The rear wall of a display cabinet stands between a floor and a top board 1,750 mm apart and keeps the cabinet from swaying sideways. Measured from the centre of its front face, each of those boards brings two 8 x 30 mm dowels at x ±58, standing 20 mm out, and two 5 mm screws at x ±90, reaching up to 35.2 mm in, all 7.5 mm behind the face. Glass side panes at x ±156, in plastic channels 6.4 mm wide, must enter by about 6 mm plus a 1.2 mm web over the full height. Shelf supports sit at x ±135: 5 mm pins, 9 mm long, at heights ±525, and 3.5 mm screws, reaching 11.5 mm in, at -183.5 and 166.5. Each shelf brings 20 N. A mirror, 250 x 1,714 mm, is taped to the middle. The cabinet is 330 mm wide and used in dry rooms; 3,000 are needed a year.

One flat board gives the sideways stiffness, the ground for the mirror and the seat for the panes. It is melamine-faced MDF, 15 thick and 327 wide, which 0.5 edge bands bring to 328, so it stays 1 inside the cabinet's width at each side.

The pane grooves run the full height, 6.8 wide and 7.5 deep: 6.3 for glass and 1.2 for the web. Half the thickness remains behind them, and a lip of 4.1 outside.

End holes lie on the middle plane. The 8 mm dowel holes, 21 deep, leave 3.5 of board on each side. The screws get 4 mm pilots, 38 deep, so their blunt ends do not touch bottom.

For the shelf supports there are 5 x 10 pin holes and 2.5 x 12 pilots, all blind. The front face is routed in one set-up, and the ends are drilled in a jig.

The part in OpenSCAD (millimetres):

```openscad
// Back. Lies flat, with the mirror's side up at z = 0.

$fn = 96;

INNER_H = 1750;
BACK_W = 328;
BACK_T = 15;
BAND_T = 0.5;
SIDES = [-1, 1];
PILOT_D = 4;
PILOT_DEPTH = 38;
DOWEL_D = 8;
DOWEL_DEPTH = 21;
BACK_SCREW_X = 90;
BACK_DOWEL_X = 58;
PANE_X = 156;
GROOVE_W = 6.8;
BACK_GROOVE_DEPTH = BACK_T / 2;
SHELF_PITCH = 350;
BACK_PIN_X = 135;
PIN_D = 5;
PIN_DEPTH = 10;
CLAMP_SCREW_Z = -8.5;
CLAMP_PILOT_DEPTH = 12;
LOOSE_LEVELS = [for (s = SIDES) s * 1.5 * SHELF_PITCH];
FIXED_LEVELS = [for (s = SIDES) s * 0.5 * SHELF_PITCH];
CLAMP_LEVELS = [for (z = FIXED_LEVELS) z + CLAMP_SCREW_Z];
PAN_PILOT = 2.5;

eps = 0.01;

// Blind hole, down from z = 0
module hole(d, depth) {
    translate([0, 0, -depth])
        cylinder(d = d, h = depth + eps);
}

module back() {
    difference() {
        translate([-BACK_W / 2 + BAND_T, -INNER_H / 2, -BACK_T])
            cube([BACK_W - 2 * BAND_T, INNER_H, BACK_T]);

        for (s = SIDES) {
            translate([s * PANE_X - GROOVE_W / 2, -INNER_H / 2 - eps, -BACK_GROOVE_DEPTH])
                cube([GROOVE_W, INNER_H + 2 * eps, BACK_GROOVE_DEPTH + eps]);

            for (y = LOOSE_LEVELS)
                translate([s * BACK_PIN_X, y, 0])
                    hole(PIN_D, PIN_DEPTH);

            for (y = CLAMP_LEVELS)
                translate([s * BACK_PIN_X, y, 0])
                    hole(PAN_PILOT, CLAMP_PILOT_DEPTH);
        }

        for (end = SIDES)
            translate([0, end * INNER_H / 2, -BACK_T / 2])
                rotate([-end * 90, 0, 0])
                    for (s = SIDES) {
                        translate([s * BACK_SCREW_X, 0, 0])
                            hole(PILOT_D, PILOT_DEPTH);
                        translate([s * BACK_DOWEL_X, 0, 0])
                            hole(DOWEL_D, DOWEL_DEPTH);
                    }
    }
}

back();
```
